If the air fails, a slit valve must stay open or shut. At each end position a sprung pin catches the drive's crossbar, and the air for the next stroke draws it back. Two per valve make 800 a year.

Distances run outward from the inner face of the frame's side wall:
- The crossbar ends 1 mm inside this face. The pin must overlap it by 4 mm and clear it fully when drawn back.
- A 10 mm hole with an O-ring in its wall leads to 6 mm.
- A 20 mm bore follows, to a cover at 18 mm with a 2.5 mm vent hole in its middle. Air at up to 0.49 MPa enters it between 6 and 7 mm, and the pin should move from 0.2 MPa.
- A spring, 7 mm outside, rests on the cover. It is 19.5 mm long with the pin out and 14.5 with it back, and pushes with 22 to 36 N.

Should a pin stick, the drive pushes sideways on it with 2.5 kN. Bake: 150 °C.

The pin is a stepped piston turned from 17-4PH, which is strong and does not rust in its bore.

Its 9.95 mm nose stands 5 mm out of the wall: 1 mm to reach the crossbar and 4 of overlap. The 19.95 mm head ends 5 mm short of the cover, so drawn back the nose is level with the wall.

Air acts on the ring between 20 and 10 mm, 236 mm². At 0.2 MPa that is 47 N, against 36 N from the spring and some drag from the O-rings. A 13 mm step, 1 mm high, holds the head off the bore's floor just where the air comes in. Without it the head would cover the inlet.

A groove of 17.4 mm diameter leaves 1.3 mm for a 1.5 mm O-ring, a light 13% squeeze. The spring sits in a pocket 14.5 mm deep. With 2.5 kN on the hollow section, shear is 2,500/34 = 74 MPa.

The model, in FreeCAD:

```python
"""Lock pin."""

import FreeCAD as App
import Part
from FreeCAD import Vector

BOX_W = 266
COVER_T = 2
CYL_X = 97
FRAME_OUT = BOX_W / 2 - CYL_X
WALL_X = 16
LOCK_D = 10
LOCK_BORE = 20
LOCK_STROKE = 5
LOCK_FLOOR, LOCK_LID, LOCK_STOP = 6, FRAME_OUT - WALL_X - COVER_T, (13, 1)  # from the wall's inner face
LOCK_LOW = LOCK_FLOOR + LOCK_STOP[1]
LOCK_TOP = LOCK_LID - LOCK_STROKE
LOCK_GROOVE = (17.4, 2)
LOCK_SPRING_OD = 7
LOCK_SPRING_L = 19.5
LOCK_POCKET = (LOCK_SPRING_OD + 0.5, LOCK_SPRING_L - LOCK_STROKE)
SLIP = 0.05
CHAMFER = 0.5

pin_r = (LOCK_D - SLIP) / 2
stop_r = LOCK_STOP[0] / 2
head_r = (LOCK_BORE - SLIP) / 2
root_r = LOCK_GROOVE[0] / 2
pocket_r = LOCK_POCKET[0] / 2
pocket_z = LOCK_TOP - LOCK_POCKET[1]
groove_z = (LOCK_LOW + LOCK_TOP) / 2
groove_low = groove_z - LOCK_GROOVE[1] / 2
groove_top = groove_z + LOCK_GROOVE[1] / 2

# Half section: radius, height
profile = [
    (0, -LOCK_STROKE),
    (pin_r - CHAMFER, -LOCK_STROKE),
    (pin_r, -LOCK_STROKE + CHAMFER),
    (pin_r, LOCK_FLOOR),
    (stop_r, LOCK_FLOOR),
    (stop_r, LOCK_LOW),
    (head_r - CHAMFER, LOCK_LOW),
    (head_r, LOCK_LOW + CHAMFER),
    (head_r, groove_low),
    (root_r, groove_low),
    (root_r, groove_top),
    (head_r, groove_top),
    (head_r, LOCK_TOP - CHAMFER),
    (head_r - CHAMFER, LOCK_TOP),
    (pocket_r, LOCK_TOP),
    (pocket_r, pocket_z),
    (0, pocket_z),
]
points = [Vector(r, 0, z) for r, z in profile]
section = Part.Face(Part.makePolygon(points + points[:1]))
pin = section.revolve(Vector(0, 0, 0), Vector(0, 0, 1), 360)

result = pin
Part.show(result)
```
